Please design the cover for the outside of a patrol robot's wheel. It hides the wheel screws, keeps mud out of the rim and should be easy to see.

Take the rim's outer face as zero. That face is a flat aluminium ring from 156 to 188 mm diameter, with eight M4 threads on a 170 mm circle, 8.5 deep. Inside the ring the rim is dished 5 mm, and four screw heads on a 60 mm circle stand 4.4 mm up from the dish's floor. Outside it, the edge of the tyre's steel band lies flush, up to 194 mm. The cover may stand out 12 mm at most.

It sits in sun, rain and grit, and can get 40 °C warmer than when it was fitted. 240 a year.

The wheel screws stay 0.6 mm below the rim's face, so the cover can be a plain flat disc there. It is 194 mm across and hides the joint between rim and tyre band as well.

ASA stands sun without paint, and its orange goes right through, so scratches stay orange. For 240 a year it is thermoformed from 3 mm sheet over one simple tool; holes and rim are routed afterwards. The low boss in the middle has flanks 30 degrees off the axis, which let it leave the tool, and stands 10 mm out of the 12 allowed.

Warmed by 40 °C, the plastic grows 85 x 0.000072 x 40 = 0.24 mm more than the aluminium at the screw circle. The usual holes of 4.5 for M4 screws would leave 0.25. That would spare only 0.01 mm for centring the disc and for the places of the holes, and routed holes can easily lie 0.1 mm off: some screws would bind and the warm disc could bow. So the eight holes are 5 mm: they leave 0.5, of which 0.26 is for such errors, and the 7.6 mm button heads still cover them.

The model, in CadQuery:

```python
"""Hub disc."""

import math
import cadquery as cq

DISC_D, DISC_T, DISC_PCD, DISC_SCREWS = 194, 3, 170, 8
DISC_BOSS_D = 44
DISC_BOSS_H = 7
DISC_HOLE_D = 5  # wide for M4, so that the disc can grow with heat


def tan(degrees):
    return math.tan(math.radians(degrees))


def disc_face(lift):
    """The disc's inner face (lift 0) or outer face, from the axis to the edge."""
    r = DISC_BOSS_D / 2 - DISC_T + lift * tan(30)
    return [(0, DISC_BOSS_H + lift), (r - DISC_BOSS_H * tan(30), DISC_BOSS_H + lift), (r, lift), (DISC_D / 2, lift)]


def bend_at(*heights):
    """Picks the boss's round edges at the given heights."""
    return lambda e: e.radius() < DISC_BOSS_D / 2 and any(abs(e.Center().z - z) < 1e-3 for z in heights)


disc = (
    cq.Workplane("XZ")
    .polyline(disc_face(0) + disc_face(DISC_T)[::-1])
    .close()
    .revolve(360, (0, 0, 0), (0, 1, 0))
)
disc = disc.edges("%CIRCLE").filter(bend_at(DISC_T, DISC_BOSS_H)).fillet(3)
disc = disc.edges("%CIRCLE").filter(bend_at(0, DISC_BOSS_H + DISC_T)).fillet(3 + DISC_T)

result = (
    disc.copyWorkplane(cq.Workplane("XY"))
    .polarArray(DISC_PCD / 2, 180 / DISC_SCREWS, 360, DISC_SCREWS)
    .circle(DISC_HOLE_D / 2)
    .cutBlind(DISC_T)
)
```
